Background: a direct-drive drone motor turns a 1.6 m propeller at up to 2,000 rpm. The shaft holds the spinning parts in the motor's fixed base. Heights are from the face on which the rotor's bell sits.

- Two 6004 bearings (bore 20 mm, inner ring 27 mm across) lie 11 to 23 mm and 39 to 51 mm below the face, with a spacer between their inner rings.
- The fixed base ends level with the upper bearing's top.
- Bell and propeller hub stack to 19 mm above the face, both with a 16 mm bore. Four M6 screws at (±14, ±14) come down through them and reach 7.5 mm below the face.
- A rubber buffer with a 20 mm long M8 stud screws in on top; an M8 screw and washer close the lower end.
- Lift is 654 N. The magnets drive the propeller through the bell.
- Rain and dust; 400 a year.

Lift leaves through the lower bearing, so the inner rings must be clamped as one stack. The 20.01 mm journal is a light press in them and ends 0.5 mm short of the lower ring's face. The end washer then bears on the ring and not on the shaft.

Above the upper bearing a 26 mm collar, 2 mm high, touches only the inner ring and lifts the flange clear of the fixed base. The flange is 9 mm thick, which gives the four M6 screws their 7.5 mm of thread. It is turned to 54 mm and milled to four flats 40 mm apart.

A 15.96 mm nose centres bell and hub together and stops 0.5 mm below the hub's top, so the buffer seats on the hub. Both ends are tapped M8, 24 mm deep. I turn it in one piece from 420 stainless, which resists rain and can be hardened for the bearing seats.

CAD program (build123d, mm):

```python
"""Motor shaft. Carries bell and hub on its flange. Z points up, and the face on which the bell sits lies at z = 95"""

from build123d import *

BEARING = (20, 27, 42, 12)  # 6004-2RS: bore, inner ring, outside, width
BEARING_Z = (44, 72)
BASE_TOP = BEARING_Z[1] + BEARING[3]
BELL_Z = 95
SHAFT_FLANGE, SHAFT_FLATS, SHAFT_PILOT, SHAFT_COLLAR = 54, 40, (16, 18.5), (26, 2)
HUB_SCREWS = [(x, y) for x in (-14, 14) for y in (-14, 14)]
UP = (Align.CENTER, Align.CENTER, Align.MIN)
Z = Vector(0, 0, 1)


def facing(at, way):
    """A place at a point, with its z along a direction."""
    return Plane(at, z_dir=way).location


def hole(at, way, d, depth):
    """Cuts a round hole from a point along a direction."""
    with Locations(facing(at, way)):
        Cylinder(d / 2, depth, align=UP, mode=Mode.SUBTRACT)


def outline(corners, plane=Plane.XY):
    """A face through corners (u, v) or (u, v, radius)."""
    with BuildSketch() as sketch:
        Polygon(*[c[:2] for c in corners], align=None)
        for u, v, r in (c for c in corners if len(c) > 2):
            fillet(sketch.vertices().sort_by_distance((u, v, 0))[0], r)
    face = sketch.face()
    return plane * (face if face.normal_at().Z > 0 else -face)


def turned(profile):
    """The half section of a turned piece, from (radius, z)."""
    return outline(profile, Plane.XZ)


JOURNAL_R = BEARING[0] / 2 + 0.005
SHAFT_FOOT, SHAFT_TOP, FLANGE_Z = BEARING_Z[0] + 0.5, BELL_Z + SHAFT_PILOT[1], BASE_TOP + SHAFT_COLLAR[1]
SHAFT_JOURNAL = [(BEARING[0] / 2 - 0.6, SHAFT_FOOT), (JOURNAL_R, SHAFT_FOOT + 0.6), (JOURNAL_R, BASE_TOP), (SHAFT_COLLAR[0] / 2, BASE_TOP),
                 (SHAFT_COLLAR[0] / 2, FLANGE_Z), (SHAFT_FLANGE / 2, FLANGE_Z)]
SHAFT_HEAD = [(SHAFT_FLANGE / 2, BELL_Z), (SHAFT_PILOT[0] / 2 - 0.02, BELL_Z), (SHAFT_PILOT[0] / 2 - 0.02, SHAFT_TOP - 0.6), (SHAFT_PILOT[0] / 2 - 0.6, SHAFT_TOP)]
SHAFT_TAP = 24

with BuildPart() as shaft:
    revolve(turned([(0, SHAFT_FOOT), *SHAFT_JOURNAL, *SHAFT_HEAD, (0, SHAFT_TOP)]), Axis.Z)
    Box(SHAFT_FLATS, SHAFT_FLATS, SHAFT_TOP, align=UP, mode=Mode.INTERSECT)
    hole((0, 0, SHAFT_FOOT), Z, 8, SHAFT_TAP)
    hole((0, 0, SHAFT_TOP), -Z, 8, SHAFT_TAP)
    for x, y in HUB_SCREWS:
        hole((x, y, FLANGE_Z), Z, 6, BELL_Z - FLANGE_Z)

result = shaft.part
```
